A second, smaller horn stands on the front cover of a beetle-shaped walker, pointing forward, purely for looks. The cover is thin card: either side of its crown line a flat facet falls away at 11° and widens toward the tail, so that 62 mm from the crown's front end it spans roughly 5 to 16 mm off centre. The horn is glued to these two facets and must weigh next to nothing; it may rise up to 30 mm above the crown, and hands will brush against it. We need 50 a year.

The horn carries nothing, so 0.3 mm card is enough, cut flat and creased.

One blank makes it: a ridge 43 mm long with a wing on each side, widening from a point at the tip to 35 mm near the back. Two creases beside the ridge turn the wings down by 50° each. The roof shape keeps the thin card straight.

The tip stands 14 mm above the cover's crown, and the ridge comes down toward the tail at 11.5° to it, to about 5 mm. The front therefore juts free like a horn.

At the back the wings reach the cover. There each has a second crease of about 40°, placed along the line where wing and facet meet. The corner beyond it lies flat on the facet and becomes the glue flange, so no separate tabs are needed.

All creases have a 1 mm inside radius.

The model, in CadQuery:

```python
"""Top horn. The origin is the underside of the ridge at its tip, 20.5 mm behind the front end of the cover's crown; x runs along the ridge toward the tail, at 11.5 degrees to the crown."""

import math
import cadquery as cq

CARD = 0.3
FRONT_CURL = [((0, 2), 0, -11, 15), ((0, 7), 8.5, -31, 22), ((0, 32), 0, -42, 25)]
TOP_HORN_AT, TOP_HORN_PITCH = (20.5, 14), -11.5  # its tip, over the front shell's crown
TOP_HORN = [(0, 0), (0, 0.4), (19, 10), (42, 17.5), (43, 0)]
CREASE_R = 1
RIDGE = ((0, 0.5), 0, -50, CREASE_R)


def sin(angle):
    return math.sin(math.radians(angle))


def tan(angle):
    return math.tan(math.radians(angle))


def pitched(at, pitch):
    """A frame on the centre plane whose x axis runs toward the tail; it rises with a positive pitch and comes down with a negative one."""
    return cq.Location((at[0], 0, at[1]), (0, 1, 0), -pitch)


def allowance(bend):
    return math.radians(abs(bend[2])) * (bend[3] + CARD / 2)


def bend_centre(bend):
    return bend[3] + CARD if bend[2] > 0 else -bend[3]


def line_of(bend):
    """The frame of the line where a bend starts."""
    return cq.Location((*bend[0], 0), (0, 0, 1), bend[1])


def swung(bend, share):
    """Turns about the bend's axis by a share of its angle, in the frame of the line where it starts."""
    centre = bend_centre(bend)
    return cq.Location((0, 0, centre), (1, 0, 0), bend[2] * share) * cq.Location((0, 0, -centre))


def beyond(bends):
    """Where the card that lies past these bends ends up."""
    frame = cq.Location()
    for bend in bends:
        line = line_of(bend)
        frame = frame * line * swung(bend, 1) * cq.Location((0, -allowance(bend), 0)) * line.inverse
    return frame


def strip_of(bend, start, end):
    strip = cq.Workplane("XY").box(800, end - start, 10).translate((0, (start + end) / 2, 0))
    return strip.val().moved(line_of(bend))


def ends_at(outline, bend, y):
    """Where the outline starts and ends along a parallel to the bend's line, y to its left."""
    to_line = line_of(bend).inverse
    points = [(to_line * cq.Location((px, py, 0))).toTuple()[0] for px, py in outline]
    return sorted(
        a[0] + (b[0] - a[0]) * (y - a[1]) / (b[1] - a[1])
        for a, b in zip(points, points[1:] + points[:1])
        if (a[1] > y) != (b[1] > y)
    )


def rounded(outline, bend):
    """The card of a bend, laid round the bend's drum."""
    sections = []
    for k in range(9):
        x0, x1 = ends_at(outline, bend, allowance(bend) * k / 8)
        corners = [(x0, 0, -CARD), (x1, 0, -CARD), (x1, 0, 2 * CARD), (x0, 0, 2 * CARD)]
        turn = swung(bend, k / 8)
        sections.append(
            cq.Wire.makePolygon(
                [cq.Vector(*(turn * cq.Location(p)).toTuple()[0]) for p in corners], close=True
            )
        )
    drum = (
        cq.Workplane("YZ", origin=(-400, 0, bend_centre(bend)))
        .circle(bend[3] + CARD)
        .circle(bend[3])
        .extrude(800)
    )
    return drum.intersect(cq.Workplane(obj=cq.Solid.makeLoft(sections))).val().moved(line_of(bend))


def curled(outline, bends):
    """A blank after bending. The bends are listed from the middle outward; what lies left of a bend's heading moves."""
    rest = cq.Workplane("XY").polyline(outline).close().extrude(CARD)
    piece = rest.intersect(cq.Workplane(obj=strip_of(bends[0], -400, 0)))
    for k, bend in enumerate(bends):
        piece = piece.union(cq.Workplane(obj=rounded(outline, bend).moved(beyond(bends[:k]))))
        rest = rest.intersect(cq.Workplane(obj=strip_of(bend, allowance(bend), 400)))
        flat = rest
        if k + 1 < len(bends):
            flat = rest.intersect(cq.Workplane(obj=strip_of(bends[k + 1], -400, 0)))
        piece = piece.union(cq.Workplane(obj=flat.val().moved(beyond(bends[: k + 1]))))
    return piece


RIDGE_LINE = pitched(TOP_HORN_AT, TOP_HORN_PITCH)


def top_horn_wing():
    """The bends of a wing; each wing is creased where it meets the front shell, so that its corner lies flat there."""
    shell = (RIDGE_LINE * beyond([RIDGE])).inverse * beyond(FRONT_CURL[:1]) * cq.Location((0, 0, CARD))
    origin = cq.Vector(*shell.toTuple()[0])
    z_dir = cq.Vector(*(shell * cq.Location((0, 0, 1))).toTuple()[0]) - origin
    angle = math.degrees(z_dir.getAngle(cq.Vector(0, 0, 1)))
    outward = cq.Vector(-z_dir.x, -z_dir.y, 0).normalized()
    start = outward * (-origin.dot(z_dir) / sin(angle) - (CREASE_R + CARD) * tan(angle / 2))
    heading = math.degrees(math.atan2(outward.y, outward.x)) - 90
    return [RIDGE, ((start.x, start.y), heading, angle, CREASE_R)]


# A ridge and two wings
half = curled(TOP_HORN, top_horn_wing())
result = half.union(half.mirror("XZ"))
```
